- A rotary vacuum joint for the elbow and wrist of a wafer robot: it links a fixed tube to a turning hollow shaft.
- Datum: the shaft's axis, with z 0 at the upper face of the lid below.
- Stainless shaft: its lower end is at z 5.5, with a reamed bore of 5, 14 deep, widened to 5.6 at the mouth.
- Lid: 1.52 thick, with a slot 15 × 7 under the shaft. It may stop the joint from turning, but not steer it.
- Tube: 2.5 outside, arriving from the side between lid and shaft, in line with the slot's long side.
- Three wires, 0.64 thick, pass between joint and shaft's end on their way to the shaft.
- Seal: O-ring 3.5 × 1.
- Duty: -70 kPa, up to 190° to and fro, no oil.
- 120 a year.

If both shaft and lid guided the joint, any error between them would wear the seal. So only the shaft's bore centres it: a stem of 4.95, 10 long, with 0.05 of play. Below, a tongue 6 wide sits in the lid's slot with 0.5 on each side, enough to stop it turning.

Phosphor bronze runs dry on stainless steel, and the body is turned from rod. The tongue is milled afterwards.

The O-ring's groove is 3.5 across at its floor. That leaves 0.75 for a 1 mm cord, a squeeze of a quarter.

The head is 14 across and 3.5 high, enough for a tube socket 4.5 deep. From there a 1.6 way leads up the stem. A collar of 6.6 stands on the head and keeps 1.8 open below the shaft, through which the wires pass. They sweep over the head's upper edge as the shaft turns, and a sharp edge could chafe them. So it is rounded to a radius of 0.3, in the same turning.

Vacuum pulls the joint upward with 0.07 × 19.6 = 1.4 N, and the collar takes this on the shaft's end.

The part in OpenSCAD (millimetres):

```openscad
// Swivel. Rotary vacuum joint. Its stem runs in the shaft's reamed bore, which alone centres it; the lid keeps it in, and holds its tongue loosely against turning.

$fn = 96;
eps = 0.01;

PLAY = 0.1;  // the stem has half of this in its bore, on the diameter
EDGE = 0.5;  // chamfer on the stem's tip
ROUND = 0.3;  // radius of the head's upper edge, over which the wires sweep
CORNER_WAY = 1.6;
// across and high
SWIVEL_HEAD = [14, 3.5];
SWIVEL_COLLAR = [6.6, 1.8];
SWIVEL_TONGUE = [6, 1.4];
SWIVEL_STEM = 10;
SWIVEL_BORE = 5;
SWIVEL_SEAL = 3.5;
SWIVEL_GROOVE = [6.5, 8];  // its start and end, up the stem from the collar
TUBE_SOCKET = 4.5;
BLADE_TUBE = 2.5;

SWIVEL_PORT_Z = 1.4;  // low in the head, since the wires pass over it
SWIVEL_ROOT = SWIVEL_HEAD[1] + SWIVEL_COLLAR[1];

rim = SWIVEL_HEAD[0] / 2;
collar = SWIVEL_COLLAR[0] / 2;
stem = (SWIVEL_BORE - PLAY / 2) / 2;
root = SWIVEL_SEAL / 2;
head = SWIVEL_HEAD[1];
low = SWIVEL_ROOT + SWIVEL_GROOVE[0];
high = SWIVEL_ROOT + SWIVEL_GROOVE[1];
tip = SWIVEL_ROOT + SWIVEL_STEM;
tongue = SWIVEL_TONGUE[0];
under = SWIVEL_TONGUE[1];

// A bore along x at the height of the port, from start out through the rim.
module port(d, start) {
    translate([start, 0, SWIVEL_PORT_Z])
        rotate([0, 90, 0])
            cylinder(d = d, h = rim - start + eps);
}

module swivel() {
    difference() {
        rotate_extrude()
            polygon([
                [0, -under], [rim, -under],
                for (turn = [0 : 15 : 90])
                    [rim - ROUND + ROUND * cos(turn), head - ROUND + ROUND * sin(turn)],
                [collar, head],
                [collar, SWIVEL_ROOT], [stem, SWIVEL_ROOT],
                [stem, low], [root, low], [root, high], [stem, high],
                [stem, tip - EDGE], [stem - EDGE, tip], [0, tip]
            ]);

        // flanks of the tongue
        for (side = [0, 1])
            mirror([0, side, 0])
                translate([-rim - eps, tongue / 2, -under - eps])
                    cube([2 * (rim + eps), rim - tongue / 2 + eps, under + eps]);

        // air way up the stem
        translate([0, 0, SWIVEL_PORT_Z - 1])
            cylinder(d = CORNER_WAY, h = tip - SWIVEL_PORT_Z + 1 + eps);

        // air way to the side, and the socket for its tube
        port(CORNER_WAY + 0.2, -1.5);
        port(BLADE_TUBE, rim - TUBE_SOCKET);
    }
}

swivel();
```
